Each folding jaw of a phone clamp turns on one pin between two plastic rails. Distances are along the pin, from the clamp's middle.

- Left rail: −16.2 to −11.9 mm, with a through hole 2.97 across. The pin goes in here, must end below the surface, and is gripped in this rail.
- Right rail: from 11.9, with a blind hole 1.97 across that ends at 14.2.
- Jaw: 23.4 wide, bore 2.15; it turns on the pin through 90 degrees. A silicone ring, 2 mm bore, rubs on the pin near one end and must not be cut as the pin goes in.
- Load: a thumb that opens the clamp puts 203 N across the pin, shared along the jaw.
- No play that the user can feel, no rust indoors.
- Two in each clamp: 200,000 a year.

The jaw's bore leaves room for a 2.0 mm shank and no more, so the steel has to carry the load. The shank is free from the grip at −12.8 to the right rail, 24.7 mm. With 203 N spread over the jaw, the bending moment is 101.5 × (12.35 − 5.85) = 660 N·mm, or 840 MPa. Soft wire would stay bent. Boron steel hardened to 34 HRC has about 1050 MPa of tensile strength, and takes it.

The pin is 30 mm long. A head 3.0 mm across and 3.0 long is upset on one end and knurled to grip the left rail; it ends 0.4 mm below the surface. The other end is a light press in the blind hole. The tip and the inner edge of the head have a 0.3 mm chamfer, which leads the pin into the holes and past the silicone ring.

Heading makes this shape from wire without waste. A thin black finish protects it indoors.

The part in FreeCAD (millimetres):

```python
"""Hinge pin, stood on its head: z = 0 is the head's outer face, 15.8 left of the clamp's middle, and z runs to the right."""

import FreeCAD as App
import Part
from FreeCAD import Vector

LEAD_IN = 0.3
PIN_D, PIN_L, PIN_HEAD_D, PIN_HEAD_L = 2.0, 30.0, 3.0, 3.0


def turn(section):
    """Revolves a section (radius, height) about the Z axis."""
    points = [Vector(r, 0, z) for r, z in section]
    face = Part.Face(Part.makePolygon(points + points[:1]))
    return face.revolve(Vector(0, 0, 0), Vector(0, 0, 1), 360)


PIN_PROFILE = [(0, 0), (PIN_HEAD_D / 2, 0), (PIN_HEAD_D / 2, PIN_HEAD_L - LEAD_IN), (PIN_HEAD_D / 2 - LEAD_IN, PIN_HEAD_L), (PIN_D / 2, PIN_HEAD_L),
               (PIN_D / 2, PIN_L - LEAD_IN), (PIN_D / 2 - LEAD_IN, PIN_L), (0, PIN_L)]

result = turn(PIN_PROFILE)  # its head is knurled where the clamp grips it
Part.show(result)
```
